Joins a drone's folding arm to its hub. Datum: fold axis; x outward, z up, mm.

- Hub plates: inner faces at z −4 and 26. Each has four M2.5 screws at x −6.5 and −32.5, y ±11.25. The lower plate, 1.5 thick, has a 15.2 wide notch, open outward from x −31.5.
- Arm: 17.2 wide over its two 9 mm washers, one of them a wave washer squeezed to 0.8, which presses the fork apart with about 300 N; on a 4 mm pivot, 28 under its head. Lugs reach in to x −18.5. Level, its end face stops at x −3.5; folded 90° down, its underside stops there, reaching z −8.5.
- Lock pin: 4 mm, across, at z 20, sliding from x −20 to −12. Its 4 mm spring seats at x −33.8; an M2 stop screw's head sits at x −35.5.
- Loads: 4.5 N m either way; 300 N up on the pin.
- Three 3 mm wires pass inward.
- Outdoors; 1,800 a year.

Thrust, fold stop and lock all meet here, so it is one milled piece of 6061, tumbled and anodised, with the pivot holes reamed.

It is a fork, 28 mm wide and 30 mm high, so it also spaces the plates. The gap is 17.2 mm. Corner posts 5.4 mm thick hold the screws and stop the level arm; between them the walls are cut to 1.1 mm to save mass, and from z 4.5 to 16.5 so are the posts, except for the block's front 3 mm. A band about 2 mm high keeps its full thickness above the pin's slots, where the 300 N arrives close beside the lugs.

Two ears of 4 mm radius carry the pivot. Two heels reach down through the plate's notch to z −8.5, so the folded arm stops on metal, not on the plate's edge.

The back wall is 2.5 mm, with a 0.8 mm pocket for the spring. The wall is open below z 16.5 to pass the wires. Inside corners have 3.2 mm radii for a 6 mm cutter.

The part in CadQuery (millimetres):

```python
"""Hinge block."""

from math import radians, tan
import cadquery as cq

PLATE_GAP = 30
LEAD_IN, EDGE_BREAK = 0.5, 0.3
TAP_DRILL = {2: 1.6, 2.5: 2.05, 3: 2.5}
CLEAR = {2: 2.2, 2.5: 2.7, 3: 3.2}
DRILL_POINT = 118
SCREW = 2.5
SMALL_SCREW = 2
TAP_DEPTH, DRILL_DEPTH = 5.5, 7
PIVOT_D = 4
EAR_R = 4
KNUCKLE_R = 3.5
STOP_X = -KNUCKLE_R
CORNER_R = 3.2  # inside corners that a 6 mm cutter leaves
BLOCK_L, BLOCK_W = 32, 28
BLOCK_WALL, BLOCK_BACK_WALL = 1.1, 2.5
BLOCK_BACK, BLOCK_TOP = STOP_X - BLOCK_L, PLATE_GAP - EAR_R
FORK_W = 17.2
POST_L = 5.5
BLOCK_SCREW_INSET, BLOCK_SCREW_SPAN = 3, 22.5
BLOCK_SCREWS = [(x, side * BLOCK_SCREW_SPAN / 2) for x in (STOP_X - BLOCK_SCREW_INSET, BLOCK_BACK + BLOCK_SCREW_INSET) for side in (-1, 1)]
WIRE_WINDOW_H, WIRE_WINDOW_Z, WIRE_WINDOW_DEPTH = 12, 10.5, 29
HEEL_TOP, HEEL_Z, HEEL_SPAN, HEEL_GAP = 2, -8.5, 15, 9  # two heels reach down through the bottom plate and stop the folded arm
HEEL_RELIEF_X = -4.7
HEEL_RELIEF_Z = -6.2
LOCK_X, LOCK_Z = -15, 20
LOCK_D = 4
LOCK_SLOT_W = 4.1
LOCK_TRAVEL, LOCK_TAKE_UP = 5, 3  # the stop screw sets how far the pin runs up the 5-degree wedge on top of the arm's lugs, 0.035 of height a turn
LOCK_SLOT_DROP = 0.04  # the set pin lies between the wedge and the slots' roofs
LOCK_RAIL_Z, LOCK_RAIL_TOP = 21.5, 24  # here the fork keeps its full wall, and bears the pin beside the lugs
SPRING_SEAT_D = 4.2
SPRING_SEAT_DEPTH = 0.8
FORK_BACK = BLOCK_BACK + BLOCK_BACK_WALL
SPRING_SEAT = FORK_BACK - SPRING_SEAT_DEPTH


def rounded_rect(width, height):
    return cq.Sketch().rect(width, height).vertices().fillet(CORNER_R)


def tapped_hole(size, tap_depth=TAP_DEPTH, drill_depth=DRILL_DEPTH):
    """A blind tapped hole with its countersink and drill point, down from z = 0."""
    major, core = size / 2, TAP_DRILL[size] / 2
    point = core / tan(radians(DRILL_POINT / 2))
    return (
        cq.Workplane("XZ")
        .polyline([(0, 0), (0, -drill_depth - point), (core, -drill_depth), (core, -tap_depth), (major, -tap_depth), (major, -EDGE_BREAK / 2), (major + EDGE_BREAK / 2, 0)])
        .close()
        .revolve(360, (0, 0, 0), (0, 1, 0))
    )


def block_pocket(back_x=FORK_BACK):
    """The fork's inside from above, open at the front."""
    mouth, flare, half = EAR_R - LEAD_IN, 3 * CORNER_R, FORK_W / 2
    points = [(back_x, half), (back_x, -half), (mouth, -half), (mouth + flare, -half - flare), (mouth + flare, half + flare), (mouth, half)]
    return cq.Sketch().polygon(points + points[:1]).vertices("<X").fillet(CORNER_R)


def block_relief(bottom, top):
    """Thins the fork's walls between the four posts."""
    return (
        cq.Workplane("XY", origin=((STOP_X + BLOCK_BACK) / 2, 0, bottom))
        .placeSketch(rounded_rect(BLOCK_L - 2 * POST_L, BLOCK_W - 2 * BLOCK_WALL))
        .extrude(top - bottom)
    )


def heel_relief():
    """Room for the friction washers in front of the heels."""
    height = HEEL_TOP + CORNER_R - HEEL_RELIEF_Z
    return (
        cq.Workplane("YZ", origin=(HEEL_RELIEF_X, 0, HEEL_RELIEF_Z + height / 2))
        .placeSketch(rounded_rect(FORK_W, height))
        .extrude(STOP_X - HEEL_RELIEF_X)
    )


block = (
    cq.Workplane("XZ", origin=(0, BLOCK_W / 2, 0))
    .moveTo(BLOCK_BACK, -EAR_R)
    .lineTo(0, -EAR_R)
    .threePointArc((EAR_R, 0), (0, EAR_R))
    .lineTo(STOP_X, EAR_R)
    .lineTo(STOP_X, BLOCK_TOP)
    .lineTo(BLOCK_BACK, BLOCK_TOP)
    .close()
    .moveTo(0, 0)
    .circle(PIVOT_D / 2)
    .moveTo(LOCK_X + (LOCK_TAKE_UP - LOCK_TRAVEL) / 2, LOCK_Z - LOCK_SLOT_DROP)
    .slot2D(LOCK_TRAVEL + LOCK_TAKE_UP + LOCK_D, LOCK_SLOT_W)
    .extrude(BLOCK_W)
    .edges("%CIRCLE")
    .edges(cq.selectors.RadiusNthSelector(0))
    .chamfer(EDGE_BREAK)
)

pocket = cq.Workplane("XY", origin=(0, 0, -EAR_R)).placeSketch(block_pocket()).extrude(PLATE_GAP)
block = (
    block.cut(pocket)
    .cut(block_relief(-EAR_R, LOCK_RAIL_Z))
    .cut(block_relief(LOCK_RAIL_TOP, BLOCK_TOP))
)

heel_back = STOP_X - POST_L
low = (False, True, False)
heels = (
    cq.Workplane("XY", origin=(heel_back, 0, -EAR_R))
    .box(POST_L, FORK_W, HEEL_TOP + EAR_R, centered=low)
    .union(cq.Workplane("XY", origin=(heel_back, 0, HEEL_Z)).box(POST_L, HEEL_SPAN, HEEL_TOP - HEEL_Z, centered=low))
    .cut(cq.Workplane("XY", origin=(heel_back, 0, HEEL_Z)).box(POST_L, HEEL_GAP, HEEL_TOP - HEEL_Z, centered=low))
)
block = block.union(heels).cut(heel_relief())

wire_window = (
    cq.Workplane("YZ", origin=(BLOCK_BACK, 0, WIRE_WINDOW_Z))
    .placeSketch(rounded_rect(BLOCK_W - 2 * BLOCK_WALL, WIRE_WINDOW_H))
    .extrude(WIRE_WINDOW_DEPTH)
)
back_opening = cq.Workplane("XY", origin=(BLOCK_BACK, 0, -EAR_R)).box(POST_L, FORK_W, EAR_R + WIRE_WINDOW_Z, centered=low)
block = block.cut(wire_window).cut(back_opening)

stop_screw_hole = cq.Workplane("YZ", origin=(BLOCK_BACK, 0, LOCK_Z)).circle(CLEAR[SMALL_SCREW] / 2).extrude(BLOCK_BACK_WALL)  # for the stop screw
spring_seat = cq.Workplane("YZ", origin=(SPRING_SEAT, 0, LOCK_Z)).circle(SPRING_SEAT_D / 2).extrude(SPRING_SEAT_DEPTH)
block = block.cut(stop_screw_hole).cut(spring_seat)

hole = tapped_hole(SCREW)
hole_up = hole.rotate((0, 0, 0), (1, 0, 0), 180)
for x, y in BLOCK_SCREWS:
    block = block.cut(hole.translate((x, y, BLOCK_TOP))).cut(hole_up.translate((x, y, -EAR_R)))

result = block
```
